A small floating robot has folding mouths, and this is the flat side wall of one. Eight are needed a year.

Measure from the keel corner, x along the wall and y up. One fold runs up the hull at x = 0. A second leaves the corner at 45° and ends at (60, 60), where the next panel's corner is. Flexible strips, bonded to the wall's wet face, form both folds; they lap 6.5 mm past the hull fold and 4 mm past the diagonal one. A waterproof skin covers the corner itself and has to bend freely within 4 mm of it. The arm that swings the wall lies on the dry face and has holes for M2 screws at x = 10, 28 and 43, y = 56.

The water stands at about y = 47.5 on both sides, so there's little pressure. The rim must stay at least 10 mm above it. We film through the wall, and it should weigh next to nothing.

With equal water on both sides the wall only has to keep its shape between two folds and an arm. Clear acetate film, 0.3 thick, does that at about 0.6 g and can be filmed through. It is laser-cut flat, with no forming.

The shape is the triangle between the folds, cut back wherever the strips must bend. The edge stops 1.5 short of the hull fold and 0.7 short of the diagonal, measured square to it. That still leaves 5 and 3.3 of the strips' laps to bond. The lower point is cut off at y = 4, so the skin at the corner is free.

The top edge is at y = 60, level with the next panel's corner and 12.5 above the water. Three 2.2 holes match the arm. They sit 4 below the rim, which leaves 2.9 of film above each.

CAD program (build123d, mm):

```python
"""Mouth cheek. x along the arm and y up, from the keel corner."""

from math import sqrt
from build123d import *

M2_CLEAR = 2.2
KEEL_Z = 2
MOUTH = 60  # side of the fold pattern's square
FILM = 0.3
PANEL_INSET, ROOT_INSET, CORNER_INSET = 0.7, 1.5, 4  # strips and skin are left free along each fold and round each corner, so that they bend and need not stretch
ARM_SCREWS, ARM_SCREW_Z = (10, 28, 43), 58  # the end screws stand clear of the strips and, with the mouth shut, of the next panel's screws

slant = PANEL_INSET * sqrt(2)
with BuildPart() as cheek:
    with BuildSketch():
        Polygon((ROOT_INSET, CORNER_INSET), (CORNER_INSET - slant, CORNER_INSET), (MOUTH - slant, MOUTH), (ROOT_INSET, MOUTH), align=None)
        with Locations(*[(x, ARM_SCREW_Z - KEEL_Z) for x in ARM_SCREWS]):
            Circle(M2_CLEAR / 2, mode=Mode.SUBTRACT)
    extrude(amount=FILM)

result = cheek.part
```
